- Job: carry the undriven side of a joint in a small fighting robot, so that a sheet bracket is held on both sides of a servo case.
- Datum: the joint axis and the back face of the case.
- Inside: a fixed brass journal, 4.95 mm across, stands on the axis. A screw head 7.4 mm across closes it, 4.05 mm from the case.
- Outside: the bracket's inner face lies 3.75 mm from the case. The bracket is 1.5 or 2 mm sheet with an 8.5 mm eye and 2.2 mm holes on a 14.8 mm circle, at 45° steps. Different brackets use different holes. M2 screws come from outside, 4 mm long in the thin sheet and 5 mm in the thick.
- Load: about 100 N radially at servo stall, with slow swinging through up to 200°.
- Indoors, dry, unlubricated.
- 720 a year.

The hub has to fill the space between case and bracket without touching the case. I make it a disc 3 mm thick, which leaves 0.75 mm to the case and gives a 5 mm screw full thread without its tip standing out.

It is turned from 6061 bar, 20 mm across, which leaves 1.6 mm outside the threads. All eight M2 holes are tapped, so one hub suits every bracket and can be screwed on before the joint is closed.

The bore is reamed to 5.00 mm, 0.05 over the journal. At 100 N the pressure is 100 / (5 × 3) = 6.7 MPa, low enough for aluminium on brass at this speed, so I add no liner. The 7.4 mm screw head can't pass the bore, and it leaves 0.3 mm of end float. Indoors and dry, the aluminium needs no coating. The rims have 0.3 mm chamfers.

CAD program (FreeCAD, mm):

```python
"""Free hub. Its axis is z; the face against the bracket is z = 0, 3.75 from the case, which lies toward -z."""

import math

import FreeCAD as App
import Part
from FreeCAD import Vector

M2 = 2.0
LEAD_IN = 0.3
HORN_D = 20
HORN_T = 3
HORN_PCD = 14.8
PIVOT_D = 5
bore = Part.makeCylinder(PIVOT_D / 2, HORN_T, Vector(0, 0, -HORN_T))

disc = Part.makeCylinder(HORN_D / 2, HORN_T, Vector(0, 0, -HORN_T))
disc = disc.makeChamfer(LEAD_IN, [e for e in disc.Edges if isinstance(e.Curve, Part.Circle)])
holes = [bore]
for i in range(8):
    a = math.radians(i * 360 / 8)
    p = Vector(HORN_PCD / 2 * math.cos(a), HORN_PCD / 2 * math.sin(a), -HORN_T)
    holes.append(Part.makeCylinder(M2 / 2, HORN_T, p))
disc = disc.cut(holes)

result = disc
Part.show(result)
```
